One side of a robot's tilting wrist runs on a ball bearing. The part to be designed carries that bearing from the fork, and cables pass through its middle. Distances run inward from the fork's outer seat face.

- Fork: 47 mm bore, its inner side 14 mm from the face; a 74 mm recess outside; four M4 threads on a 59 mm circle.
- Bearing 6806 (30 × 42 × 7 mm), from 17 to 24 mm. Its inner ring sits tight here.
- Two cable plugs of 15 × 11 mm, each on a 5 mm cable, must pass through, one after the other.
- Outside, cables begin 10 mm from the face.
- Radial load on the bearing: 1.2 kN.
- It must come out with its bearing, from outside, by hand tools.

Make 300 a year.

The plugs decide the bore: 15 by 11 mm has a diagonal of 18.6, and the second plug must also pass the first one's 5 mm cable. A plug that lies against the wall of a 22 mm bore leaves 8 mm beside it, so I bore 22 mm. That leaves a 4 mm wall under the 30 mm bearing seat. The load hardly matters: 1.2 kN acts 7.5 mm from where the 33 mm neck leaves the spigot, and 9 N m there makes about 3 MPa.

All surfaces are round about one axis, so the part is turned from C45 bar. The journal is ground to hold the inner ring tight, and the whole is blackened. A grinding wheel cannot leave a sharp corner at the journal's shoulder, and the bearing clears a radius of only 0.3 mm. So a relief 1 mm wide and 0.2 mm deep is turned there before grinding, and the ring seats on the shoulder; the wall under the relief is still 3.8 mm. A 47 mm spigot, 13 mm long, centres it in the fork and stays 1 mm short of the inner side. As it is wider than the 42 mm bearing, both come out together.

The 70 mm flange is 4 mm thick, so the M4 heads stay 2 mm clear of the cables. Two tapped M4 holes between the screws push the part out when it sticks.

The part in FreeCAD (millimetres):

```python
"""Trunnion."""

import math
import FreeCAD as App
import Part
from FreeCAD import Vector


def polar(radius, angle):
    return radius * math.cos(math.radians(angle)), radius * math.sin(math.radians(angle))


def circle_of(count, pcd):
    return [polar(pcd / 2, 180 / count + 360 * k / count) for k in range(count)]


def pair(w, h=0):
    return [(w / 2, h / 2), (-w / 2, -h / 2)]


LEAD_IN = 0.5
PLAY = 0.04  # comes off a shaft or spigot that slips into a seat
JOURNAL_PRESS = 0.01
CLEAR = {3: 3.4, 4: 4.5, 5: 5.5, 6: 6.6, 8: 9, 10: 11, 12: 13.5, 24: 26}
BEARING_6806 = (30, 42, 7)  # bore, outside, width; its outer ring floats, as the wrist is located from its other side
TRUNNION_FLANGE, TRUNNION_PCD = (70, 4), 59
TRUNNION = (47, 13, 33, 17, 22)  # spigot, its length, shoulder, its end, bore
JOURNAL_RELIEF = (1, 0.2)  # width, depth; the grinding wheel runs out in it, and the bearing seats on the shoulder
TRUNNION_CUTS = {  # spots, diameter
    "screws": (circle_of(4, TRUNNION_PCD), CLEAR[4]),
    "jacking threads": (pair(TRUNNION_PCD), 4),
}


def turned(profile):
    """Revolves a profile of (radius, height) about the z axis."""
    points = [Vector(r, 0, z) for r, z in profile]
    face = Part.Face(Part.makePolygon(points + points[:1]))
    return face.revolve(Vector(0, 0, 0), Vector(0, 0, 1), 360)


def rods(d, start, end, spots):
    """Cylinders along the z axis."""
    return [Part.makeCylinder(d / 2, end - start, Vector(x, y, start)) for x, y in spots]


def machine(shape, cuts):
    """Cuts the machined features into the part."""
    for spots, d in cuts.values():
        shape = shape.cut(rods(d, -TRUNNION_FLANGE[1], 0, spots))
    return shape


def trunnion_profile():
    """Is screwed to the fork from outside, and comes out with its bearing; z = 0 is the seat of its flange."""
    (flange, flange_t), (spigot, spigot_l, shoulder, start, bore), (relief, deep) = TRUNNION_FLANGE, TRUNNION, JOURNAL_RELIEF
    r, journal, end = (spigot - PLAY) / 2, (BEARING_6806[0] + JOURNAL_PRESS) / 2, start + BEARING_6806[2]
    return [(bore / 2, 1 - flange_t), (bore / 2 + 1, -flange_t), (flange / 2 - LEAD_IN, -flange_t), (flange / 2, LEAD_IN - flange_t), (flange / 2, 0), (r, 0), (r, spigot_l - 1), (r - 1, spigot_l),
            (shoulder / 2, spigot_l), (shoulder / 2, start), (journal - deep, start), (journal - deep, start + relief - deep), (journal, start + relief), (journal, end - 1), (journal - LEAD_IN, end), (bore / 2 + 1, end), (bore / 2, end - 1)]


profile = trunnion_profile()
cuts = TRUNNION_CUTS

result = machine(turned(profile), cuts)
Part.show(result)
```
